Design the insulation between the 400 V and 24 V windings of a safety-relevant transformer coil. One winding lies directly round the other.

- The inner winding is 56.8 mm wide and 81.2 mm deep, with corners of 7.9 mm radius. Its front bows out by a further 1.3 mm at the middle.
- Both windings are 47.2 mm high and centred between flanges 55.2 mm apart. Tape fills the spaces above and below them.
- At most 0.6 mm of thickness is available.
- Creepage from one winding to the other must be at least 8 mm.
- It must withstand a 4 kV impulse even with one layer damaged.
- The coil is impregnated with varnish, baked, and then runs hot for years.
- 20,000 coils are made a year, each with one barrier.

One thick sheet would meet the thickness limit but not the demand for a damaged layer. Three wraps of polyester film laminate leave two sound ones. Together they are 0.4 mm thick, within the 0.6 mm available. The impulse strength with one layer cut is to be tested.

The film is 55.2 mm wide, the full distance between the flanges, and so stands 4 mm beyond the windings at each end. A current creeping round its edge has to travel 4 + 0.4 + 4 = 8.4 mm. Film only as high as the windings would leave 0.4 mm.

It is wound on in the same set-up as the coil and follows the inner winding's outline, with its 7.9 mm corners and the bow at the front. There are no holes or slots in it.

The part in FreeCAD (millimetres):

```python
"""Barrier."""

import FreeCAD as App
import Part
from FreeCAD import Vector

CORE_W, STACK = 120, 65
TONGUE, WINDOW_H = CORE_W / 3, CORE_W / 2
FACE = STACK / 2
BOBBIN_H = WINDOW_H - 0.4
TUBE_X, TUBE_Y, TUBE_R = TONGUE / 2 + 2, FACE + 1.7, 1.5
FLANGE_T = 2.2
PRIMARY_BUILD = 6.4
TAP_BOW = 1.3
BARRIER_BUILD = 0.4
FILM_H = BOBBIN_H - 2 * FLANGE_T  # tape fills the margins: 8.4 of creepage round the barrier


def girth(build):
    """Outline of the coil at so much build over the tube."""
    x, y = TUBE_X - TUBE_R, TUBE_Y - TUBE_R
    a, b, c, d = Vector(x, -y, 0), Vector(x, y, 0), Vector(-x, y, 0), Vector(-x, -y, 0)
    outline = Part.Wire([
        Part.LineSegment(a, b).toShape(),
        Part.LineSegment(b, c).toShape(),
        Part.LineSegment(c, d).toShape(),
        Part.Arc(d, Vector(0, -y - TAP_BOW, 0), a).toShape(),
    ])
    return Part.Face(outline).makeOffset2D(TUBE_R + build)


under = PRIMARY_BUILD
build = BARRIER_BUILD
height = FILM_H

outside, inside = girth(under + build), girth(under)
up = Vector(0, 0, height)
ring = outside.extrude(up).cut(inside.extrude(up))

result = ring.translated(Vector(0, 0, -height / 2))
Part.show(result)
```
